This block connects the yoke of a mobile X-ray head to the spindle on which it rolls. On one face lies the yoke, a flat bar 63 mm high and 9.5 mm thick, held by two M8 screws 10 mm above and below the axis. From the other side comes the 35 mm spindle, with matching M8 threads in its end and a thrust washer of 52 mm round it, 1 mm thick. Behind that washer stands a fixed scale ring of 100 mm, with angle ticks at its rim and a stop groove for a 6 mm pin at 31 mm radius. The head weighs 24 kg and hangs 225 mm in front of the block, and up to 30 N m passes through when the roll is locked. Quantity: 200 a year.

Head weight and overhang make 24 x 9.81 x 0.225 = 53 N m, which the block must pass to the spindle without rocking. It is milled from 6061 aluminium, 84 x 90 x 20 mm, which gives the bar a broad seat and leaves the ring's ticks in view above it.

The spindle sits in a bore 14 mm deep, and 6 mm of floor stays under it. The two M8 screws go through 9 mm holes in that floor and pull yoke, block and spindle together. A tapped M8 hole from the side, halfway up the bore, takes a screw that presses on the spindle and removes the last play.

A reamed hole at 31 mm grips the stop pin. On the top edge, 4 mm from the ring's side, a 2 mm dot marks the angle.

The part in CadQuery (millimetres):

```python
"""Yoke block, lying on its yoke face: Z points to the scale ring, X points up in use, and the roll axis is at X = Y = 0."""

import cadquery as cq

SIDES = (-1, 1)  # below, above the axis
DOWEL_6 = 5.98
SPINDLE_D = 35
SPINDLE_SEAT = 14
SPINDLE_SCREW_Z = 10
ROLL_PIN_R = 31
BLOCK, BLOCK_SCREW_X = (84, 90, 20), 13
INDEX_D = 2  # the dot that the ring's ticks are read against

_, w, t = BLOCK
block = (
    cq.Workplane("XY")
    .box(*BLOCK, centered=(True, True, False))
    .edges("|Z")
    .fillet(8)
    .faces(">Z")
    .workplane(origin=(0, 0, t))
    .hole(SPINDLE_D, SPINDLE_SEAT)
    .pushPoints([(s * SPINDLE_SCREW_Z, 0) for s in SIDES])
    .hole(9)
    .pushPoints([(ROLL_PIN_R, 0)])
    .hole(DOWEL_6)
)

screw_hole = cq.Workplane("XZ", origin=(0, w / 2, BLOCK_SCREW_X)).circle(8 / 2).extrude(w / 2)
index_dot = cq.Workplane("YZ", origin=(BLOCK[0] / 2, 0, t - 4)).circle(INDEX_D / 2).extrude(-1.5)

result = block.cut(screw_hole).cut(index_dot)
```
